We need the lower housing of a turbomolecular pump, 1,500 a year. It closes the vacuum vessel and carries motor, bearing and electronics. Heights are from its underside, in mm.

- Casing: bore 120, seated at 49; six M5 x 40 from below on a 136 circle.
- Drag stage: reaches down to 47 between diameters 75 and 100. Its inner stator, bore 74, is shrunk on below 60; gas returns inside it.
- Stator stack: stands on a rubber ring, 113 x 2.5, at 53.6.
- Motor core: 48 x 20, from 59; windings down to 52, wires below.
- Bearing bush: 27.8 x 8.5, from 24, with rubber washers; M32 x 1 retainer below 23.2. Shaft 12.
- Oil cartridge: 33.6 wide, 5 to 16.7. Its sealed cover, 56 wide, takes three M3 on a 47 circle.
- Ring-shaped circuit board, 119 by 59, at 13, in air, held by four M3 on a 108 circle. A sealed feedthrough, with a 12 mm hole and two M3 23 apart, brings it the motor's wires.
- Bottom plate: three M3 on a 132 circle.
- Backing port: bore 14, height 28, flat plate 22 x 41.
- G1/8 vent and purge; 7 mm lead; M4 earth screw in front.

Some 20 W must reach 40 °C air, or a cooler bolted on behind. Oil must stay below the motor.

Bearing, motor and casing must share one axis, and every joint is a possible leak, so I make this one piece. Wrought 6061 has no pores and carries heat well. It is turned, then milled and drilled.

A 54 mm tower leaves 3 mm of wall round the motor core and leads its heat down. Round the shaft stands a tube, 13 mm inside and 21 outside, up to 55. Its 0.5 mm gap, 21.5 mm long, holds the oil back, and its wall keeps the motor's wires off the shaft.

Gas returning beside the tower drops through two 7 mm risers into a 16 mm drilling at height 28. The board's bay is 122 mm wide and 18 deep round a 56 mm bearing boss, which leaves 2 mm of metal under that drilling.

Flats 74 mm from the axis, front and back, take the port's seal and the cooler. The M5 heads sit in pockets at 19, so the screws reach 10 mm into the casing.

CAD program (FreeCAD, mm):

```python
"""Base."""

import FreeCAD as App
import Part
from FreeCAD import Vector
from math import cos, radians, sin

BREAK = 0.3
LEAD_IN = 0.7
WIDE_SHRINK = 0.1
SLIP = 0.04
CORD_ROOM = 1.15
SEAL_W = 2.1
BIG_CORD_ROOM = 1.9
M3_DEPTH = 7.5
M4_DEPTH = 9.5
DRILL_PAST = 2  # core hole beyond a blind thread
BASE_D, BASE_H, BASE_FLAT, FRONT, EARTH_AT = 168, 49, 74, 270, (28, 28)
BORE_D, DECK_Z, STEP_D, STEP_Z, TOWER_D, TOWER_Z = 120, 55, 74, 60, 54, 81
STACK_RING_D, STACK_FLOAT = 113, 0.5  # rubber ring that springs the stator stack
STACK_Z, SPIGOT_D = DECK_Z + STACK_FLOAT, BORE_D - SLIP
CORE_D = 48
CORE_Z = 59
MOTOR_ROOM_D = 45
MOTOR_FLOOR_Z = 35.5
GUARD_D, SHAFT_HOLE_D, GUARD_Z = 21, 13, 55  # tube that keeps the wires off the shaft, and the oil under its long gap
BAY_D, BAY_Z, BOSS_D, BOSS_Z = 122, 18, 56, 5  # bay of the drive board
BOLT_CIRCLE = 136
BOLTS = 6
BOLT_SEAT_Z = 19
BOLT_CLEAR = 5.5
BOLT_HEAD_ROOM = 10
EXHAUST_D, EXHAUST_DEPTH, RISER_R, RISER_D, RISER_ANGLES = 16, 52, 32, 7, (236, 252)
PAD_ANGLE, PAD_HOLES = 90, ((-12, 12), (-12, 37))  # M4 for a cooler
G18_D = 9.73
G18_CORE = 8.8
G18_DEPTH = 11
G18_RECESS = 13.4
CORES = {3: 2.5, 4: 3.3, 5: 4.2, 6: 5, G18_D: G18_CORE, 12: 11}
SPOT_R, SPOT_D = 83, 22
VENT_ANGLE, VENT_Z, VENT_BORE = 319, 35, 5
PURGE_ANGLE, PURGE_Z, PURGE_DEPTH = 190, 40, 62
LEAD_ANGLE = 330
LEAD_Z = 8.2
GLAND_D = 12
GLAND_L = 14
LEAD_HOLE_D = 7.5
LEAD_SPOT_D = 14.5
PACKING_D = CORES[GLAND_D]
PACKING_ROOM = 4.4
BEARING_Z = 24
SEAT_D = 28
BUSH_H = 8.5
DAMPER_ROOM = 0.8
SHIM_T = 0.2
SEAT_TOP_Z, SEAT_Z = BEARING_Z + BUSH_H + DAMPER_ROOM + SHIM_T, BEARING_Z - DAMPER_ROOM
DISC_D = 32
OIL_D = 34
OIL_Z = 17
COVER_CIRCLE = 47
TROUGH_D = 100
TROUGH_BORE = 75
TROUGH_DEPTH = 8
PORT_X = -14
PORT_Z = 28
PORT_SCREWS = (16, 34)
BOARD_CIRCLE = 108
BOARD_SCREWS = (100, 210, 310, 350)
FEED_R = 44
FEED_HOLE_D = 12
FEED_SCREWS = 23
FEED_DEPTH = 27
PLATE_CIRCLE = 132
PLATE_ANGLE = 30
# Diameter, height and chamfer of each corner: up the outside, down the inside
BASE = [
    (BASE_D, 0, LEAD_IN), (BASE_D, BASE_H, LEAD_IN), (SPIGOT_D, BASE_H), (SPIGOT_D, STACK_Z - BIG_CORD_ROOM, BREAK),
    (STACK_RING_D, STACK_Z - BIG_CORD_ROOM), (STACK_RING_D, DECK_Z),
    (TROUGH_D, DECK_Z), (TROUGH_D, DECK_Z - TROUGH_DEPTH), (TROUGH_BORE, DECK_Z - TROUGH_DEPTH), (TROUGH_BORE, DECK_Z),
    (STEP_D + WIDE_SHRINK, DECK_Z), (STEP_D + WIDE_SHRINK, STEP_Z, BREAK),
    (TOWER_D, STEP_Z), (TOWER_D, TOWER_Z, BREAK),
    (CORE_D, TOWER_Z, LEAD_IN), (CORE_D, CORE_Z), (MOTOR_ROOM_D, CORE_Z),
    (MOTOR_ROOM_D, MOTOR_FLOOR_Z), (GUARD_D, MOTOR_FLOOR_Z), (GUARD_D, GUARD_Z),  # channel for the motor's wires
    (SHAFT_HOLE_D, GUARD_Z), (SHAFT_HOLE_D, SEAT_TOP_Z),
    (SEAT_D, SEAT_TOP_Z), (SEAT_D, SEAT_Z, BREAK), (DISC_D, SEAT_Z), (DISC_D, OIL_Z), (OIL_D, OIL_Z),
    # Drive bay round the bearing boss
    (OIL_D, BOSS_Z), (BOSS_D, BOSS_Z), (BOSS_D, BAY_Z), (BAY_D, BAY_Z), (BAY_D, 0)]


def polar(radius, angle, z=0):
    return Vector(radius * cos(radians(angle)), radius * sin(radians(angle)), z)


def side(angle, radius, z=0):
    """An upright plane on the base's side: its z points outward, its y up."""
    rotation = App.Rotation(polar(1, angle + 90), Vector(0, 0, 1), polar(1, angle), "ZXY")
    return App.Placement(polar(radius, angle, z), rotation)


def shifted(plane, x, y):
    """The plane with its origin moved to its own (x, y)."""
    return App.Placement(plane.multVec(Vector(x, y, 0)), plane.Rotation)


def upward(point):
    """A placement that turns a hole along -z to go up from the point."""
    return App.Placement(point, App.Rotation(Vector(1, 0, 0), 180))


VENT, PURGE, LEAD = side(VENT_ANGLE, SPOT_R, VENT_Z), side(PURGE_ANGLE, SPOT_R, PURGE_Z), side(LEAD_ANGLE, SPOT_R, LEAD_Z)
RISERS = [polar(RISER_R, angle, STEP_Z) for angle in (*RISER_ANGLES, VENT_ANGLE)]
PLATE_HOLES = [polar(PLATE_CIRCLE / 2, PLATE_ANGLE + 120 * k) for k in range(3)]
COVER_HOLES = [polar(COVER_CIRCLE / 2, 120 * k, BOSS_Z) for k in range(3)]
BOARD_HOLES = [polar(BOARD_CIRCLE / 2, angle, BAY_Z) for angle in BOARD_SCREWS]
FEED_HOLES = [side(PURGE_ANGLE, FEED_R, BAY_Z).multVec(Vector(way * FEED_SCREWS / 2, 0, 0)) for way in (-1, 1)]


def half_section(corners):
    points = []
    for i, (d, z, *size) in enumerate(corners):
        corner = Vector(0, d / 2, z)
        if not size:
            points.append(corner)
            continue
        for near in (corners[i - 1], corners[(i + 1) % len(corners)]):
            along = Vector(0, near[0] / 2, near[1]) - corner
            along.normalize()
            points.append(corner + along * size[0])
    return Part.Face(Part.makePolygon(points + points[:1]))


def drilled(radius, depth):
    """A plain hole along -z."""
    return Part.makeCylinder(radius, depth, Vector(0, 0, 0), Vector(0, 0, -1))


def tapped(thread_d, depth, past=DRILL_PAST):
    """A blind thread along -z, with its core hole."""
    core = Part.makeCylinder(CORES[thread_d] / 2, past, Vector(0, 0, -depth), Vector(0, 0, -1))
    return drilled(thread_d / 2, depth).fuse(core)


base = half_section(BASE).revolve(Vector(0, 0, 0), Vector(0, 0, 1), 360)
base = base.common(Part.makeBox(2 * BASE_D, 2 * BASE_FLAT, TOWER_Z, Vector(-BASE_D, -BASE_FLAT, 0)))

cuts = []


def take(tool, place):
    cuts.append(tool.transformed(place.toMatrix()))


for k in range(BOLTS):
    bolt = polar(BOLT_CIRCLE / 2, 360 / BOLTS * k)
    cuts.append(Part.makeCylinder(BOLT_CLEAR / 2, BASE_H, bolt))
    cuts.append(Part.makeCylinder(BOLT_HEAD_ROOM / 2, BOLT_SEAT_Z, bolt))
for point in PLATE_HOLES + COVER_HOLES + BOARD_HOLES + FEED_HOLES:
    take(tapped(3, M3_DEPTH), upward(point))

# Exhaust: two risers into the foreline drilling; the third riser is the vent's
port = shifted(side(FRONT, BASE_FLAT), PORT_X, PORT_Z)
take(drilled(EXHAUST_D / 2, EXHAUST_DEPTH), port)
take(drilled(EXHAUST_D / 2 + SEAL_W, CORD_ROOM), port)
for x in (-PORT_SCREWS[0] / 2, PORT_SCREWS[0] / 2):
    for y in (-PORT_SCREWS[1] / 2, PORT_SCREWS[1] / 2):
        take(tapped(3, M3_DEPTH), shifted(port, x, y))
for point in RISERS:
    take(drilled(RISER_D / 2, STEP_Z - PORT_Z), App.Placement(point, App.Rotation()))

# The vent leads behind the drag stage; the purge leads into the motor room and carries the motor's wires
for plane in (VENT, PURGE):
    take(Part.makeCylinder(SPOT_D / 2, BASE_D - 2 * SPOT_R), plane)
    take(drilled(G18_RECESS / 2, CORD_ROOM), plane)
take(tapped(G18_D, G18_DEPTH), VENT)
take(drilled(VENT_BORE / 2, SPOT_R - RISER_R), VENT)
take(tapped(G18_D, G18_DEPTH, PURGE_DEPTH - G18_DEPTH), PURGE)
feed = upward(polar(FEED_R, PURGE_ANGLE, BAY_Z))
take(drilled(FEED_HOLE_D / 2, FEED_DEPTH), feed)
take(drilled(FEED_HOLE_D / 2 + SEAL_W, CORD_ROOM), feed)

take(Part.makeCylinder(LEAD_SPOT_D / 2, BASE_D - 2 * SPOT_R), LEAD)
take(drilled(LEAD_HOLE_D / 2, SPOT_R - BAY_D / 2 + DRILL_PAST), LEAD)
take(drilled(PACKING_D / 2, GLAND_L + PACKING_ROOM), LEAD)
take(drilled(GLAND_D / 2, GLAND_L), LEAD)

for x, y in PAD_HOLES:
    take(tapped(4, M4_DEPTH), shifted(side(PAD_ANGLE, BASE_FLAT), x, y))
take(tapped(4, M4_DEPTH), shifted(side(FRONT, BASE_FLAT), *EARTH_AT))

for tool in cuts:
    base = base.cut(tool)

result = base.removeSplitter()
Part.show(result)
```
